The lantern stands on this cover and hangs by it. Heights are from the table, x and y from the lantern's axis.

- A half-ring handle turns on 3.6 mm pegs along y, at x = -4, 5.4 up, from 18.6 mm outward. They pull toward the table side with 9 N in all. Rubber brakes 1.4 mm wide must reach them from below.
- Room: radius 23 up to 4.3 mm (20.4 where x > 0), 17.2 above.
- A silicone key pad, 37.2 mm across, lies on the cover. Its 2.4 mm high rim seals against the cage 4.3 up and wants 10 to 30% of squeeze.
- Keys, 7 mm across, at (8.5, ±8.7); charge light at (0.8, 0).
- The switch board, 1.6 mm thick, has its underside 11.2 up. Three 2.2 x 9.5 screws go through it into bosses, at (6.5, 0) and at radius 12.5, ±112°. Rubber discs 6.8 x 1 mm cover their heads.

Rain, V-0, 100,000 a year.

Everything hangs on two short pegs here, so the cover gets rigid saddles and leaves only the braking to the rubber. It is ABS V-0 from a two-plate mould.

The disc is 38 mm across and 2.4 mm thick. That leaves 1.9 mm for the pad's 2.4 mm rim, a squeeze of 21%. Two ears, 6 mm wide, reach out to 20.4 mm under the pegs. Their 3.8 mm grooves leave 3.5 mm of plastic below each peg, and a 1.6 mm slot lets the brake through.

Three pillars rise to the switch board and clamp it against the bosses, so the screws tighten on a solid stack and not on rubber. They are hollow from outside, with a 2 mm seat for the screw's head. This keeps the walls thin and leaves 5.9 mm of screw in the boss. Shallow counterbores take the rubber discs.

The key holes are 7.6 mm wide and dished for a fingertip. A 2.4 mm hole shows the charge light.

The part in CadQuery (millimetres):

```python
"""End cover."""

from math import cos, radians, sin
import cadquery as cq

DRAFT = 0.6
PLAY = 0.2
WELL_R = 19
WELL_Z0 = 4.3
PIVOT_X, PIVOT_Z = -4, 5.4
PEG_D = 3.6
EAR_Y = 20.4
EAR_W = 6
SWITCH_BOARD_Z = 11.2
PILLAR_X, PILLAR_R, PILLAR_D, PILLAR_ANGLE = 6.5, 12.5, 7, 112
CLEAR_D = 2.4
HEAD_ROOM_D, SEAT_T, BUNG_D, BUNG_T = 4.8, 2, 6.8, 1
COVER_T = 2.4
PAD_R = 18.6
BRAKE_W = 1.4
KEYS = [(8.5, 8.7), (8.5, -8.7)]  # beside the raised handle
KEY_D = 7
INDICATOR = (0.8, 0)


def polar(r, angle):
    return r * cos(radians(angle)), r * sin(radians(angle))


PILLARS = [(PILLAR_X, 0), polar(PILLAR_R, PILLAR_ANGLE), polar(PILLAR_R, -PILLAR_ANGLE)]

base = cq.Workplane("XY")
top = cq.Workplane("XY", origin=(0, 0, COVER_T))

# saddles that carry the handle's pegs, slotted for the brakes
ears = (
    base.center(PIVOT_X, 0)
    .rect(EAR_W, 2 * EAR_Y)
    .extrude(WELL_Z0 - 0.1)
    .edges("|Z")
    .fillet(0.5)
    .cut(top.circle(PAD_R + PLAY).extrude(WELL_Z0))
    .cut(top.center(PIVOT_X, 0).rect(BRAKE_W + PLAY, 3 * EAR_Y).extrude(WELL_Z0))
)
pegs = (
    cq.Workplane("XZ", origin=(PIVOT_X, 0, PIVOT_Z))
    .circle((PEG_D + PLAY) / 2)
    .extrude(EAR_Y, both=True)
)

cover = (
    base.circle(WELL_R)
    .extrude(COVER_T)
    .union(ears)
    .cut(pegs)
    .cut(base.pushPoints(KEYS).circle(KEY_D / 2 + 0.3).extrude(COVER_T))
    .cut(base.pushPoints([INDICATOR]).circle(1.2).extrude(COVER_T))
    # dished for a fingertip
    .cut(base.pushPoints(KEYS).circle(KEY_D / 2 + 1.3).extrude(1, taper=45))
)

cover = (
    cover.union(
        top.pushPoints(PILLARS)
        .circle(PILLAR_D / 2 + 0.1)
        .extrude(SWITCH_BOARD_Z - COVER_T, taper=DRAFT)
    )
    .cut(
        base.pushPoints(PILLARS)
        .circle(HEAD_ROOM_D / 2)
        .extrude(SWITCH_BOARD_Z - SEAT_T, taper=DRAFT)
    )
    .cut(base.pushPoints(PILLARS).circle(CLEAR_D / 2).extrude(SWITCH_BOARD_Z))
    .cut(base.pushPoints(PILLARS).circle(BUNG_D / 2 + PLAY).extrude(BUNG_T + PLAY))
)

result = cover
```
